On each side of a drone's camera turret, a cover must shut in the tilt bearing, its motor or encoder and their leads. It keeps out rain and salt spray and gives the slipstream a smooth surface.

Measure from the middle of the camera ball, outward along the tilt axis. The frame that you cover is round about this axis, with a radius of 64.5 mm trimmed to a ball, and ends in a flat face at 50. A groove in that face, with its floor at 48.8, holds a foam ring 2 mm thick, from radius 37.3 to 40.3; it wants about 30% squeeze. Leads inside reach out to 63.5. The camera ball turns inboard of 36. The turret's neck begins 43 above the axis.

Two M2.5 threads point fore and aft, at 44.5 outward, with their mouths 42 from the axis. Each mouth lies in the flat floor of a notch in the frame, which is 10.8 mm high, centred on the axis's level, and runs from 39.1 outward to the frame's open end. The whole turret turns in a recess that leaves a ball of 67 mm radius. The only loads are air and the net. We need 60 a year.

The room is narrow: 64.5 mm of frame inside, 67 mm of recess outside. A shell of 66 mm radius with a 1.3 mm wall leaves 0.2 mm to slide on over the round of the frame and 1 mm to the limit. Its inner face at 64.7 mm also clears the leads.

Printed nylon makes this thin dome in one piece with its inner ledge, which a mould couldn't release simply. It is painted.

The ledge is 1.5 mm thick and lies 50.2 mm out. That leaves the foam 1.4 mm of its 2 mm, the 30% asked for. The screws pull sideways, so the ledge's place, not their torque, sets the squeeze.

Each screw sits at the bottom of an 8 mm dimple, about 5 mm deep, with a 1.3 mm floor; no head stands in the airflow. The inner faces of both floors lie 42.2 mm from the axis. Floors of 1.5 mm would reach in to 42 mm, just where the frame's notches end, so the cover would have no play there and might jam as it slides on. Now it has 0.2 mm on each side, as on the round of the frame; the screws then draw the floors home. The rim starts 1.2 mm outboard of the ball's side so that the ball turns freely, and the top is cut flat at 42.8 mm, just under the neck.

The part in OpenSCAD (millimetres):

```openscad
/*
Cheek cap. One smooth shell from the ball to the neck. It slides on over the yoke, the turret's frame, and a ledge inside it presses the gasket.

The origin lies on the tilt axis at the ball's side, 36 outward from the ball's middle. Z points outward, X up.
*/

$fn = 96;
DOME_FN = 144;
eps = 0.01;

BALL_HALF = 36;
YOKE_R = 66;
CHEEK_X = 50;
YOKE_LIP = 43;
DIMPLE_X = 44.5;
DIMPLE_D = 8;
// each cheek is one shell over the yoke; its screws lie deep in its dimples, whose floors clear the yoke's notches by the play
CHEEK_WALL = 1.3;
CHEEK_PLAY = 0.2;
DIMPLE_SEAT = 43.5;
DIMPLE_FLOOR = 1.3;
RUNNING_GAP = 1.2;
CAP_REBATE = [37, 1.2];
CAP_GAP = 0.2;
SIDES = [1, -1];

CHEEK_FACE = CHEEK_X - BALL_HALF;
DIMPLE_Z = DIMPLE_X - BALL_HALF;  // on a cheek
DIMPLE_BOSS = DIMPLE_D + 2.4;
SCREW_D = 2.9;

ledge = CHEEK_FACE + CAP_GAP;
LEDGE_R = CAP_REBATE[0] - 0.2;
LEDGE_T = 1.5;

// Half the section of what a sphere about the middle of the ball has beyond that plane of a cheek.
module dome_profile(r, base) {
    intersection() {
        translate([0, -BALL_HALF]) circle(r, $fn = DOME_FN);
        translate([0, base]) square(r);
    }
}

module room() {
    difference() {
        rotate_extrude($fn = DOME_FN)
            difference() {
                dome_profile(YOKE_R - CHEEK_WALL, 0);
                translate([LEDGE_R, ledge]) square([YOKE_R - LEDGE_R, LEDGE_T]);
            }
        for (side = SIDES)
            rotate([0, 0, 90 * side])
                translate([DIMPLE_SEAT - DIMPLE_FLOOR, -DIMPLE_BOSS / 2, DIMPLE_Z - DIMPLE_BOSS / 2])
                    cube([YOKE_R, DIMPLE_BOSS, YOKE_R]);
    }
}

// A dimple and its screw hole, from the seat along z.
module dimple() {
    cylinder(d = DIMPLE_D, h = 15);
    translate([0, 0, -DIMPLE_FLOOR - eps])
        cylinder(d = SCREW_D, h = DIMPLE_FLOOR + 2 * eps);
}

difference() {
    rotate_extrude($fn = DOME_FN) dome_profile(YOKE_R, RUNNING_GAP);
    room();
    translate([YOKE_LIP - CHEEK_PLAY, -YOKE_R, 0])
        cube([YOKE_R, 2 * YOKE_R, YOKE_R]);
    for (side = SIDES)
        rotate([0, 0, 90 * side])
            translate([DIMPLE_SEAT, 0, DIMPLE_Z])
                rotate([0, 90, 0])
                    dimple();
}
```
